This pinion turns the truck's drive unit through ±90°. It runs in a gear of 95 teeth, module 3, 20° pressure angle and 20 mm face, with the centres 171 mm apart.

Heights are from the gear's underside. The motor's shaft comes down from above: a 25 mm shoulder at 24, then 17.98 mm diameter to its end at 1.5, with an M6 thread in the end. Its key is 6 wide and 20 long and stands 2.5 proud. A bearing ring of 260 mm diameter lies above the gear, on the gear's centre.

The gear needs 140 N m, and 280 at peak, in both directions and often from standstill. The space is open to hall dust. We need 300 a year.

Centres of 171 at module 3 make 114 teeth in all, so the pinion has 19. That is a 5:1 step and leaves 56 N m of peak torque here, or 1.97 kN at the teeth. Over the 19 mm in mesh, bending is about 110 MPa.

In a full sweep of 180° the pinion makes 2.5 turns, so its teeth work two or three times while a gear tooth works once at most, in dust and with reversals. So I use 16MnCr5, hobbed and case hardened. The teeth are thinned by 0.15 for backlash.

The body is 23 wide. It runs from the shoulder to 0.5 beyond the shaft's end, so a washer under the M6 screw clamps the pinion and not the shaft. The 18 mm bore is ground after hardening and has a broached 6 mm keyway. About 13 mm of metal remains between keyway and tooth root.

CAD program (build123d, mm):

```python
"""Steering pinion. z = 0 is its lower face, 1 mm above the gear's underside."""

import math
from build123d import *

UP = (0, 0, 1)
SIDES = (-1, 1)  # the two flanks of a tooth
MODULE = 3
PINION_TEETH = 19
BACKLASH = 0.15
PINION_W = 23
PINION_BORE = 18
KEY_W = 6
KEY_PROUD = 2.5


def block(xs, ys, zs, mode=Mode.ADD):
    with Locations((min(xs), min(ys), min(zs))):
        Box(abs(xs[1] - xs[0]), abs(ys[1] - ys[0]), abs(zs[1] - zs[0]), align=Align.MIN, mode=mode)


def section(points):
    """The half section of a turned piece, from its diameters and heights."""
    return Face(Wire.make_polygon([(d / 2, 0, z) for d, z in points]))


def teeth(count):
    """The outline of a spur gear of 20 degrees, with a tooth on +x."""
    pitch, angle = MODULE * count / 2, math.radians(20)
    base, tip, root = pitch * math.cos(angle), pitch + MODULE, pitch - 1.25 * MODULE

    def half(r):
        press = math.acos(min(base / r, 1))
        return (math.pi * MODULE / 2 - BACKLASH) / (2 * pitch) + math.tan(angle) - angle - math.tan(press) + press

    def at(r, a):
        return Vector(r * math.cos(a), r * math.sin(a))

    low, step, edges = max(base, root), 2 * math.pi / count, []
    mid = (low + tip) / 2
    for k in range(count):
        a = k * step
        edges += [Edge.make_three_point_arc(*[at(r, a + s * half(r)) for r in (low, mid, tip)]) for s in SIDES]
        edges += [Edge.make_line(at(root, a + s * half(low)), at(low, a + s * half(low))) for s in SIDES if low > root]
        edges.append(Edge.make_three_point_arc(at(tip, a - half(tip)), at(tip, a), at(tip, a + half(tip))))
        edges.append(Edge.make_three_point_arc(at(root, a + half(low)), at(root, a + step / 2), at(root, a + step - half(low))))
    return Face(Wire.combine(edges)[0])


def bore_section(d, z0, z1, lead=0.8):
    """A bore with a lead-in at each end, from the top down."""
    return [(d + 2 * lead, z1), (d, z1 - lead), (d, z0 + lead), (d + 2 * lead, z0)]


PINION_KEYWAY = PINION_BORE / 2 + KEY_PROUD + 0.3

with BuildPart() as pinion:
    extrude(teeth(PINION_TEETH), amount=PINION_W, dir=UP)
    revolve(section([(0, 0), (0, PINION_W), *bore_section(PINION_BORE, 0, PINION_W, 0.5)]), Axis.Z, mode=Mode.SUBTRACT)
    block((0, PINION_KEYWAY), (-KEY_W / 2, KEY_W / 2), (0, PINION_W), Mode.SUBTRACT)

result = pinion.part
```
